In a chain-driven storage machine, guide wheels leave a sprocket and enter two parallel channels. This part leads them in on the inner side. Measure from the sprocket axis, y toward the channels.

- Wheels: 47 mm diameter, 17.5 mm wide, centres 113.9 mm to each side.
- The channels start at y = 115. Their inner running faces are 89.9 mm to each side, on 4 mm sheet.
- Side thrust from a wheel: up to 770 N.
- The sprocket hub, 140 mm in diameter, passes through the part's plane. At some places it is adjusted 10 mm toward the channels and 40 mm away.
- A fixed seat has M12 threads at y = 170, 50 mm to each side.
- The sprocket must be removable later.
- 240 a year, indoors.

Both wheels need a lead-in at the same height, so one symmetrical plate serves the two. Each running edge starts 15 mm inside the channel face at y = 45 and reaches it at y = 114, a slope of about 12 degrees. The wheel is pushed across gradually, and 1 mm stays free before the channel.

Behind that point the plate steps in 5 mm, which clears the channel's 4 mm sheet by 1 mm.

The hub needs a hole of 152 mm. Its centre lies at y = 10, so 6 mm remains all round when the sprocket is set fully toward the channels. The hole leaves only about 7 mm of metal at the starting tips, so the plate is 12 mm thick and of S355.

Two 13.5 mm holes take M12 bolts, and the plate comes off when the sprocket must. It is cut by laser, tumbled and zinc-plated.

CAD program (CadQuery, mm):

```python
"""Wheel ramp. Bolted, so that the sprocket can come off."""

from math import pi, sin
import cadquery as cq

LOAD_PITCH = 44.45  # ISO 606 28A-1
PITCHES = 8
LOAD_TEETH = 2 * PITCHES
LOAD_R = LOAD_PITCH / 2 / sin(pi / LOAD_TEETH)
PLATE_T = 12
GUIDE_INSIDE = 48
GUIDE_T = 4
GUIDE_CLEAR = 115
RAMP_START = 45
RAMP_LEAD = 15
RAMP_SEAT = (135, 205)
RAMP_BOLTS = 100
SLACKEN = 10
SPROCKET_HUB_D = 140


def about(middle, width):
    return middle - width / 2, middle + width / 2


GUIDE_FACES = about(LOAD_R, GUIDE_INSIDE)
RAMP_HOLES = [(x, sum(RAMP_SEAT) / 2) for x in about(0, RAMP_BOLTS)]

face, neck = GUIDE_FACES[0], GUIDE_FACES[0] - GUIDE_T - 1
half = [(face - RAMP_LEAD, RAMP_START), (face, GUIDE_CLEAR - 1), (neck, GUIDE_CLEAR - 1), (neck - 10, RAMP_SEAT[1])]
points = half + [(-x, y) for x, y in half[::-1]]

result = (
    cq.Workplane("XY")
    .polyline(points)
    .close()
    .extrude(PLATE_T)
    .edges("|Z")
    .edges("<Y or >Y")
    .fillet(5)
    .faces(">Z")
    .workplane(origin=(0, 0, PLATE_T))
    .pushPoints([(0, SLACKEN)])
    .hole(SPROCKET_HUB_D + 12)
    .pushPoints(RAMP_HOLES)
    .hole(13.5)
)
```
